- The spindle of a motor's optical encoder. It rides on the motor shaft's end and carries the glass code disc.
- Datum: the encoder's front face on the axis; distances rearwards.
- Shaft end: a 1:10 cone, 7.77 across at the datum and 6.8 at its end at 9.7, with an M3 thread inside. The thread's mouth is countersunk at 60° to 4.5 across.
- Bearings: bore 12 at 4.2 to 9.2, bore 15 at 10.7 to 15.7. Both go on from the front. The larger one's inner ring is 17.9 across at its face.
- Code disc: bore 10, 1 thick, front face at 18.7. It is centred under a microscope and then bonded.
- Ring magnet behind it: bore 10, 2.5 thick.
- Up to 5000 rpm, about 110 °C.
- Must come off the cone in service without loading the bearings.
- Quantity: 12,000 a year.

Run-out here becomes angle error, so I turn the spindle from bar and cut both journals and the cone in one chucking. Type 303 stainless cuts cleanly and does not rust.

The journals step from 12 to 15, so both bearings go on from the front, with a light press: each journal is 0.005 over its bearing's bore. The larger one stops against a shoulder 17.4 across, which touches only its inner ring. A flange 22 across then backs the glass.

The disc's seat is 9.9 in a bore of 10. That 0.1 is the room for centring it before the bond cures. The seat is 4 long and takes the magnet too.

A 1:10 cone centres without play but locks itself. So the bore behind it is tapped M4. The M3 clamping screw passes through the thread. With that screw out, an M4 screw pushes in the countersink at the shaft's end and frees the hub, and no force crosses the bearings.

The part in build123d (millimetres):

```python
"""Disc hub.

z = 0 is the encoder's front face and z points forward, so distances rearwards are negative.
Names that end in _AT are stations on the motor's axis, counted from its mounting face.
"""

import math
from build123d import *

FLANGE_T = 10
FRAME_AT = -FLANGE_T
FRAME_L = 114
BRAKE_HOUSING_AT = FRAME_AT - FRAME_L
BRAKE_HOUSING_L = 57
ENCODER_HOUSING_AT = BRAKE_HOUSING_AT - BRAKE_HOUSING_L
ENCODER_SEAT = -14
SHAFT_END_D, TAPER_AT, SHAFT_END_AT, TAPER = 8, -193, -205, 1 / 10  # the encoder's cone
COUPLING_T = 0.3
ENCODER_BASE_AT = ENCODER_HOUSING_AT + ENCODER_SEAT - COUPLING_T
ENCODER_BEARINGS = (((12, 21, 5), -4.2), ((15, 24, 5), -10.7))  # 6801 and 6802, and the z of their front faces
LIGHT_FIT = 0.005
CODE_DISC = (10, 39, 1)
DISC_FLANGE_D = 22
DISC_FLANGE_T = 2
DISC_SEAT_L = 4
CENTRING = 0.1
JACK_THREAD = 4  # in the disc hub: the M3 screw passes through it, and an M4 in its place lifts the encoder off the cone
BEARING_HUB_END = ENCODER_BEARINGS[1][1] - ENCODER_BEARINGS[1][0][2]
DISC_SEAT = BEARING_HUB_END - 1 - DISC_FLANGE_T


def outline(corners):
    """A flat face through (x, y) corners; a third number rounds that corner."""
    with BuildSketch() as flat:
        Polygon(*[c[:2] for c in corners], align=None)
        for radius in sorted({c[2] for c in corners if len(c) > 2}):
            fillet([v for v in flat.vertices() if any(c[2:] == (radius,) and math.dist(c[:2], (v.X, v.Y)) < 1e-6 for c in corners)], radius)
    return flat.sketch


def section(corners):
    """Half a section through (r, z) corners, to be revolved about z."""
    return Plane.XZ * outline(corners)


def cone_r(station):
    return (SHAFT_END_D - TAPER * (TAPER_AT - station)) / 2


(SMALL_BEARING, SMALL_BEARING_Z), (LARGE_BEARING, LARGE_BEARING_Z) = ENCODER_BEARINGS
DISC_HUB_NOSE, DISC_HUB_END, DISC_SEAT_R, CONE_FLOOR = 1, DISC_SEAT - DISC_SEAT_L, (CODE_DISC[0] - CENTRING) / 2, SHAFT_END_AT - ENCODER_BASE_AT - 1.5
SMALL_JOURNAL_R, LARGE_JOURNAL_R, JOURNAL_STEP = (SMALL_BEARING[0] + LIGHT_FIT) / 2, (LARGE_BEARING[0] + LIGHT_FIT) / 2, SMALL_BEARING_Z - SMALL_BEARING[2]
DISC_HUB_JOURNALS = [(SMALL_JOURNAL_R - 0.3, DISC_HUB_NOSE), (SMALL_JOURNAL_R, DISC_HUB_NOSE - 0.3), (SMALL_JOURNAL_R, JOURNAL_STEP), (LARGE_JOURNAL_R - 0.3, JOURNAL_STEP),
                     (LARGE_JOURNAL_R, JOURNAL_STEP - 0.3), (LARGE_JOURNAL_R, BEARING_HUB_END), (LARGE_JOURNAL_R + 1.2, BEARING_HUB_END),
                     (LARGE_JOURNAL_R + 1.2, DISC_SEAT + DISC_FLANGE_T), (DISC_FLANGE_D / 2, DISC_SEAT + DISC_FLANGE_T)]
DISC_HUB_SEAT = [(DISC_SEAT_R - 0.3, DISC_HUB_END), (DISC_SEAT_R, DISC_HUB_END + 0.3), (DISC_SEAT_R, DISC_SEAT), (DISC_FLANGE_D / 2, DISC_SEAT)]
DISC_HUB_BORE = [(cone_r(ENCODER_BASE_AT + DISC_HUB_NOSE) + 0.3, DISC_HUB_NOSE), *[(cone_r(ENCODER_BASE_AT + z), z) for z in (DISC_HUB_NOSE - 0.3, CONE_FLOOR)], (JACK_THREAD / 2, CONE_FLOOR)]

with BuildPart() as hub:
    revolve(section([*DISC_HUB_SEAT, *DISC_HUB_JOURNALS[::-1], *DISC_HUB_BORE, (JACK_THREAD / 2, DISC_HUB_END)]), Axis.Z)

result = hub.part
```
